In the dust bin of a robot vacuum cleaner, this piece holds a pleated filter, 72 x 38 x 12 mm, and in front of it a foam prefilter, 72 x 38 x 2, with an upright slit 14.4 high and 3 wide in its middle, that users peel out and rinse. It slides rearward into a bay whose mouth is the datum: 45.7 mm high and, as its sides lean outward, 79.8 wide inside at the foot and 80.8 at the top. The side walls' front faces reach out to 86 across at the foot and 84.6 at the top. Behind those faces the bay is free for 17 mm, but for two rails, 20 mm to either side of the middle, that start 6 mm behind the faces, rise 2.4 mm above the bay's foot and carry the frame. A foam ring 5 mm deep, 3.3 wide above and below and at the sides 3.4 (foot) to 3.9 (top), must seal it all round against the bay, 500 Pa of suction pulls it rearward, and a user with the bin open must be able to pull it out with two fingers and never put it back reversed. Production is 30,000 a year.

Suction on the filter's face is only 500 Pa x 0.0027 m² = 1.4 N, so a thin ABS moulding will do.

The body is 74.8 x 40.9 mm. That leaves 2.4 mm to the bay above and below, and at the sides 2.5 (foot) to 3.0 (top). The foam ring widens with the gap, so it is squeezed by 0.9 all round. A flange, 86 mm wide and 1.5 thick, lands on the side walls' front faces and takes the suction. As it is wider than the bay, the frame can't go in reversed. Upside down it does go in; the ring's sides are then squeezed by 0.4 mm at the top and 1.4 at the foot, which still closes the gap.

A grid 1.3 mm thick parts the two filters. Its eight windows leave about three quarters of the area open. The pleated element is glued in from behind. The prefilter is pressed into a 2 mm deep recess in front, 0.3 mm tight on each side, and the air holds it against the grid.

A tab, 1.6 mm thick and 15 high, stands on the grid's middle bar, where it blocks no window, and reaches through the prefilter's slit and 9 mm out of the flange for two fingers.

The part in build123d (millimetres):

```python
"""Filter frame. It is pulled out by its tab when the dust bin is open. The flange is wider than the bay, so it can't go in back to front; the prefilter is pressed into its face.

x points right, y forward out of the bay, z up. The origin is the robot's axis on the floor: the bay's mouth lies at y = -60.7, its foot at z = 22.8.
"""

from build123d import *

DRAFT = 0.6
THIN = 2
COVE, COVE_S = THIN / 2, 0.6  # radii of inside corners; the small one where room is short or a show face would sink
FILTER, FILTER_FLANGE, FILTER_Y = (-37.4, 37.4, 25.2, 66.1), (-43, 43, 23.4, 67.9), (-59.2, -74.5)  # left, right, foot and top of body and flange; front and back
Y_FILTER_SEAT = FILTER_Y[0] - 1.5
FILTER_TAB = (38, 53)
PREFILTER = (-35.9, 35.9, 26.7, 64.6, 0.8)
PREFILTER_T = 2
CUT = Mode.SUBTRACT


def flat(points):
    """A polygon; a third number rounds that corner."""
    clockwise = sum(a[0] * b[1] - a[1] * b[0] for a, b in zip(points, points[1:] + points[:1])) < 0
    face = Face(Wire.make_polygon([p[:2] for p in (points[::-1] if clockwise else points)]))
    for x, y, r in (p for p in points if len(p) > 2 and p[2]):
        face = face.fillet_2d(r, [face.vertices().sort_by_distance((x, y, 0))[0]])
    return face


def rect(x0, x1, y0, y1, r=0):
    return flat([(x0, y0, r), (x1, y0, r), (x1, y1, r), (x0, y1, r)])


def grown(face, by):
    return Face(face.outer_wire().offset_2d(by, kind=Kind.INTERSECTION))


def prism(face, z0, z1, draft=DRAFT):
    """The sketch extruded from z0 to z1; it narrows on the way, or widens with a negative draft."""
    solid = Solid.extrude(Pos(0, 0, z0) * face, (0, 0, z1 - z0))
    if not draft:
        return solid
    walls = [f for f in solid.faces() if abs(f.normal_at().Z) < 0.5]
    return solid.draft(walls, Plane((0, 0, z0), z_dir=(0, 0, z1 - z0)), draft)


def rearward(face, y0, y1, draft=DRAFT):
    """As prism, for a sketch in x and z that is extruded along y."""
    return Plane.XZ * prism(face, -y0, -y1, draft)


def level_edges(solid, at, axis=Axis.Z):
    """Its edges that lie square to the axis, at that place."""
    return solid.edges().filter_by(lambda edge: all(abs((edge @ t).dot(axis.direction) - at) < 1e-3 for t in (0, 0.3, 1)))


def coved(room, at, r=COVE, axis=Axis.Z):
    """A pocket that meets its floor, at that place on the axis, in a radius."""
    return room.fillet(r, level_edges(room, at, axis))


Y_GRID = (FILTER_Y[0] - PREFILTER_T, FILTER_Y[0] - PREFILTER_T - 1.3)


def filter_outline():
    return grown(rect(*FILTER, 2.5), -1.5)


(_, _, z0, z1), (front, back) = FILTER, FILTER_Y
high = (z1 - z0) / 2 - 4
with BuildPart() as frame:
    add([rearward(rect(*FILTER, 1), Y_FILTER_SEAT, back), rearward(rect(*FILTER_FLANGE, 2), Y_FILTER_SEAT, front, 0)])
    add([coved(rearward(filter_outline(), back, Y_GRID[1]), Y_GRID[1], COVE_S, Axis.Y), rearward(grown(rect(*PREFILTER), -0.3), front, Y_GRID[0], 0)], mode=CUT)
    add([rearward(rect(x, x + 15.5, z, z + high, 1.5), *Y_GRID, 0) for x in (-34, -16.5, 1, 18.5) for z in (z0 + 3, z1 - 3 - high)], mode=CUT)
    add(rearward(rect(-0.8, 0.8, *FILTER_TAB), Y_GRID[0], front + 9))

result = frame.part
```
